A quarter-turn latch in the sill holds the cabin door of our multicopter shut. Its cam needs something on the door to catch.

Datum: the latch's axis where it meets the outer skin, with distances taken up the skin toward the door and depths inward. The cam is 3 mm thick and lies 20.2 to 23.2 mm deep. It is 20 mm wide and its tip reaches 76 mm up from the axis. It swings in sideways through 90°. The door is a curved acrylic pane, 3 mm thick, which starts about 55 mm up. The pane may not be drilled.

The door opens outward. A passenger leaning on it may push with 300 N, half his weight. Ten are needed a year.

When the door is pushed out, the catch must pull against the cam's inner side. It is therefore a hook whose toe reaches behind the cam. The pane can't be drilled, so the hook is bonded, and printing it in PA12 lets its foot take the pane's curve.

The leg stands 80 to 112 mm up from the latch, clear of the cam's tip by 4 mm. Its toe reaches back to 64 mm, so cam and toe overlap by 12 mm. The toe starts 23.5 mm deep, 0.3 mm behind the cam, and the door can hardly rattle. Formed panes scatter by more than that, so the hook is bonded with the door held shut and the cam turned in, with a 0.3 mm shim between cam and toe; the glue line takes up the rest.

The toe is 8 mm thick. With 300 N at 10 mm from its root, and only the cam's 20 mm of width counted, it sees 14 MPa. A sharp inner corner at the root could triple that, close to the 48 MPa that PA12 bears. The corner therefore has a 3 mm radius, which adds only about half, for a peak near 21 MPa, and still clears the cam's tip by 1 mm. The 32 x 44 mm foot keeps the peak on the bond near 1.3 MPa. The hook is 44 mm wide, so the 20 mm cam may stand a little off centre.

The cam itself does not hold the 300 N. Only the latch's body backs it, up to 8 mm from the axis, so a load at 70 mm bends it over 62 mm: 620 MPa, where its 5052-H32 aluminium yields at about 190 MPa. It gives way near 90 N. Two things are therefore asked for. The shell's designer is to bond a PA12 block inside the sill, 40 mm wide, from 20 mm up, where it clears the latch's nut, to the sill's edge about 48 mm up. Its inner face lies 20 mm deep, 0.2 mm short of the cam, so it is 13 to 15 mm thick. The cam's designer is to make the cam of 3 mm S355 steel. The lever is then 22 mm and the stress 220 MPa, against 355 MPa. With only one of the two, the cam still yields below 300 N, so the door isn't safe to lean on until both are in. The hook suits them: its toe ends 16 mm above the block. The model draws only the hook.

The model, in build123d:

```python
"""Keeper. A hook inside the door's pane; the cam swings in between its toe and the pane.

It is drawn in its place in the aircraft: x runs aft, y to the right, z up. The latch's axis meets the skin at LATCH_AT (x, z).
In the hook's outline, distances up the skin and depths inward are both negative.
"""

import math
from bisect import bisect
from functools import cache
from build123d import *

BOND = 0.2  # glue line, or paint gap between lapped skins


def outline(corners, grow=0):
    """A face through corners (u, v) or (u, v, radius), listed anticlockwise, grown all round."""
    points, arcs = [Vector(c[0], c[1]) for c in corners], []
    for k, corner in enumerate(corners):
        come, go = (points[k] - points[k - 1]).normalized(), (points[(k + 1) % len(points)] - points[k]).normalized()
        turn = math.atan2(come.cross(go).Z, come.dot(go))
        out = Vector(come.Y + go.Y, -come.X - go.X).normalized()
        tip = points[k] + out * (grow / math.cos(turn / 2))
        radius = max(corner[2] + grow * math.copysign(1, turn), 0) if any(corner[2:]) else 0
        leg, sag = radius * abs(math.tan(turn / 2)), math.copysign(radius / math.cos(turn / 2) - radius, turn)
        arcs.append((tip - come * leg, tip - out * sag, tip + go * leg))
    edges = []
    for before, arc in zip([arcs[-1], *arcs], arcs):
        if (arc[0] - before[2]).length > 1e-6:
            edges.append(Edge.make_line(before[2], arc[0]))
        if (arc[0] - arc[2]).length > 1e-6:
            edges.append(Edge.make_three_point_arc(*arc))
    return Face(Wire(edges))


SKIN = [(-1880, 0, 552, 552, 552), (-1850, 62, 495, 638, 552), (-1700, 162, 414, 824, 554), (-1400, 276, 342, 1064, 592), (-900, 370, 297, 1306, 735),
        (-450, 402, 308, 1420, 835), (0, 405, 374, 1444, 895), (450, 368, 470, 1408, 935), (800, 284, 622, 1318, 975), (1165, 145, 868, 1188, 1028)]
NOSE_X = SKIN[0][0]
FULLNESS = 0.03  # how far the sections stand outside an ellipse at their shoulders
PANEL_WALL = 3
LATCH_AT = (-603, 472)


def fair(knots, values):
    """A natural cubic spline through the values."""
    n, h = len(knots), [b - a for a, b in zip(knots, knots[1:])]
    bend = [0.0] * n
    for _ in range(60):
        for i in range(1, n - 1):
            turn = (values[i + 1] - values[i]) / h[i] - (values[i] - values[i - 1]) / h[i - 1]
            bend[i] = (6 * turn - h[i - 1] * bend[i - 1] - h[i] * bend[i + 1]) / (2 * (h[i - 1] + h[i]))

    def curve(s):
        i = min(max(bisect(knots, s) - 1, 0), n - 2)
        b = (s - knots[i]) / h[i]
        a = 1 - b
        return a * values[i] + b * values[i + 1] + ((a ** 3 - a) * bend[i] + (b ** 3 - b) * bend[i + 1]) * h[i] ** 2 / 6
    return curve


SKIN_LINES = [fair([math.sqrt(row[0] - NOSE_X) for row in SKIN], [row[k] for row in SKIN]) for k in range(1, 5)]


def skin(s, t):
    """A point of the skin. s: the root of the distance from the nose; t: radians from the keel toward the right side."""
    half, keel, crown, waist = (line(s) for line in SKIN_LINES)
    full, rise, middle = 1 + FULLNESS * math.sin(2 * t) ** 2, -math.cos(t), (crown + keel) / 2
    return Vector(NOSE_X + s * s, half * full * math.sin(t), middle + (crown - middle) * full * rise + (waist - middle) * (1 - rise * rise))


def under(x, t, depth):
    """The point at station x that lies depth under the skin, and the outward normal there."""
    s = math.sqrt(max(x - NOSE_X - depth, 0.1))
    for _ in range(7):
        out = (skin(s, t + 0.001) - skin(s, t - 0.001)).cross(skin(s + 0.01, t) - skin(s - 0.01, t)).normalized()
        point = skin(s, t) - out * depth
        s += (x - point.X) / (2 * s)
    return Vector(x, point.Y, point.Z), out


@cache
def seat_on(x, z, side):
    """The place where the skin passes x, z on one side; its z points outward."""
    low, high, s = 0, math.pi, math.sqrt(x - NOSE_X)
    for _ in range(24):
        low, high = ((low + high) / 2, high) if skin(s, (low + high) / 2).Z < z else (low, (low + high) / 2)
    point, out = under(x, side * low, 0)
    return Plane(point, x_dir=Vector(1, 0, 0) - out * out.X, z_dir=out).location


def stations(depth):
    """Where the skin is lofted through: closer together toward the nose."""
    return [NOSE_X + depth + (0.5 + 1.2 * i) ** 2 for i in range(48)]


def ring_at(x, depth, side=0):
    """The section of the skin at x. It starts away from the side that is wanted."""
    return Wire([Edge.make_spline([under(x, math.pi * (k / 16 - side / 2), depth)[0] for k in range(32)], periodic=True, parameters=list(range(33)))])


@cache
def hull(depth, side=0):
    """The solid whose face lies depth under the skin."""
    return Solid.make_loft([ring_at(x, depth, side) for x in stations(depth)])


LATCH_DEEP = 20.2
CAM_T = 3
CAM_REACH = 76

lip = -LATCH_DEEP - CAM_T - 0.3
with BuildPart() as keeper:
    hook = Plane.YZ * outline([(-112, 0), (-112, lip - 8, 4), (12 - CAM_REACH, lip - 8, 2), (12 - CAM_REACH, lip), (-CAM_REACH - 4, lip, 3), (-CAM_REACH - 4, 0)])  # the radius of 3 eases the toe's loaded root
    extrude(seat_on(*LATCH_AT, 1) * hook, 22, both=True)
    add(hull(PANEL_WALL + BOND, 1), mode=Mode.INTERSECT)

result = keeper.part
```
